- Job: screw into a cork and draw it, then fold into a corkscrew's handle.
- Datum: its pivot, a 2.5 mm pin; x along the worm, y to the handle's head when open.
- Slot: 2.5 mm wide, with 0.04 to 0.08 mm of play in all. The handle's front edge is 3.9 mm from the pivot.
- A spring arm presses from behind; its free face is 2.4 mm from the pivot. It should hold the worm square, and folded.
- A fixed face 2.83 mm from the pivot, 52 degrees headward of square, stops the tang.
- Folded, the worm lies along the handle, whose hollow edge is 1.7 mm behind the pivot. The tail is 78 mm away.
- Corks: 18 mm bore, 38 to 49 mm long. Pull 400 N, with 30 N sideways at the point; 600 N without a set.
- Wine and water. 100,000 a year.

The flat tang is 5.6 mm wide, so its side meets the stop, and 2.44 mm thick for the play. Its square end, 3 mm behind the pin, gives the spring a flat to rest on; 0.8 mm rounds let it cam over.

The coil is 3 mm wire, 8.5 mm across, right-handed, with about 4.8 turns at 8.2 mm pitch. Its axis is set 2.9 mm headward of the pivot, so that folded it lies further out from the hollow edge. The price is a neck 3.9 mm off the line of pull: 600 / 7.07 + 600 x 3.9 / 2.65 = about 970 MPa. Hence 420 stainless at 48 HRC, which yields near 1300 MPa, and a 2 mm radius at the shoulder. The tightest spot is the bend into the coil, 1.25 mm inside: there the curve lifts the stress by about half, to some 1450 MPa, so at 600 N the skin just yields. The full section gives way only at 1300 x 4.5 / 3.9 = 1500 N, and the proof pull takes up the skin's slight set before use.

Flat and round wire are butt welded in the straight neck, annealed and coiled soft. The neck is turned flush, the cam milled, and all is hardened as one. Faces and the two flats of the point are ground last. Each worm is proved at 600 N.

CAD program (CadQuery, mm):

```python
"""Worm."""

from math import atan2, hypot, pi, tan
import cadquery as cq

GAP = 2.5
SIDE_PLAY = 0.06  # the tang is ground so much thinner than the slot, each within 0.01
TANG_T = GAP - SIDE_PLAY
PIVOT_D = 2.5
PIN_PLAY = 0.1
WIRE_D, COIL_R, PITCH, TURNS = 3, 2.75, 8.2, 4.375  # the coil doesn't narrow toward the point
END_PITCH, END_TURNS, POINT_TURNS = 11.3, 0.48, 0.42  # the last half turn opens out to the point
FACETS = [(80, 20), (25, 50)]  # the point is ground in two flats (turn, slope)
TANG_L, TANG_W, NECK_END, NECK_Y = 14.8, 5.6, 21.5, -1
SHOULDER_R, RUN_OUT_R = 2, 4  # the neck blends into the tang's shoulder, and into its ground faces
HEEL, HEEL_R = 3, 0.8  # the square cam behind the pin
LEAD, COIL_OFFSET = atan2(PITCH, 2 * pi * COIL_R), hypot(COIL_R, COIL_R)
KNEE = cq.Vector(-NECK_END - COIL_R * (1 - tan(LEAD)), NECK_Y, 0)  # where the neck turns out to the coil


def along_coil(turns):
    """A place on the coil's axis: z toward the point, x out to the wire."""
    start = cq.Plane(
        origin=KNEE + cq.Vector(-COIL_R * tan(LEAD), COIL_OFFSET, 0), xDir=(0, -1, 1), normal=(-1, 0, 0)
    )
    return cq.Location(start) * cq.Location((0, 0, turns * PITCH), (0, 0, 1), 360 * turns)


def worm_path():
    """The wire's centre line: the neck, a bend out to the right-handed coil, and the steeper end."""
    coil = cq.Wire.makeHelix(PITCH, TURNS * PITCH, COIL_R).moved(along_coil(0)).Edges()[0]
    end = cq.Wire.makeHelix(END_PITCH, END_TURNS * END_PITCH, COIL_R).moved(along_coil(TURNS)).Edges()[0]
    neck = cq.Wire.makePolygon(
        [cq.Vector(-TANG_L - SHOULDER_R, NECK_Y, 0), KNEE, coil.positionAt(0)]
    ).fillet(COIL_R)
    run_out = cq.Edge.makeSpline(
        [coil.positionAt(1)] + [end.positionAt(k / 5) for k in range(1, 6)],
        tangents=[coil.tangentAt(1), end.tangentAt(1)],
    )
    return cq.Wire.assembleEdges([*neck.Edges(), coil, run_out]).clean()


def point_facets():
    """The flats that meet in the point, on the coil's own line; z looks at the metal that goes."""
    tip = along_coil(TURNS + POINT_TURNS) * cq.Location((COIL_R, 0, 0))
    return [
        tip * cq.Location((0, 0, 0), (0, 0, 1), -turn) * cq.Location((0, 0, 0), (0, 1, 0), slope)
        for turn, slope in FACETS
    ]


tang_length = HEEL + TANG_L + SHOULDER_R
tang = (
    cq.Workplane("XY")
    .moveTo(HEEL - tang_length / 2, 0)
    .rect(tang_length, TANG_W)
    .moveTo(0, 0)
    .circle((PIVOT_D + PIN_PLAY) / 2)
    .extrude(WIRE_D, both=True)
    .edges("|Z and >X")
    .fillet(HEEL_R)
)
ground = (
    cq.Workplane("XZ")
    .pushPoints([(0, side * (TANG_T / 2 + RUN_OUT_R)) for side in (1, -1)])
    .slot2D(2 * TANG_L + 2 * RUN_OUT_R, 2 * RUN_OUT_R)
    .extrude(TANG_W, both=True)
)
shoulder = (
    cq.Workplane("XY", origin=(0, NECK_Y, 0))
    .moveTo(-TANG_L - 2 * TANG_W, WIRE_D / 2)
    .lineTo(-TANG_L - SHOULDER_R, WIRE_D / 2)
    .tangentArcPoint((SHOULDER_R, SHOULDER_R))
    .lineTo(-TANG_L, 2 * TANG_W)
    .lineTo(-TANG_L - 2 * TANG_W, 2 * TANG_W)
    .close()
    .revolve(360, (0, 0, 0), (1, 0, 0))
)
wire = (
    cq.Workplane(cq.Plane(origin=(-TANG_L - SHOULDER_R, NECK_Y, 0), xDir=(0, 0, 1), normal=(1, 0, 0)))
    .circle(WIRE_D / 2)
    .sweep(worm_path(), transition="transformed")
)

worm = tang.cut(ground).cut(shoulder).union(wire)
for facet in point_facets():
    worm = worm.cut(cq.Workplane(cq.Plane(facet)).rect(20 * WIRE_D, 20 * WIRE_D).extrude(20 * WIRE_D))

result = worm
```
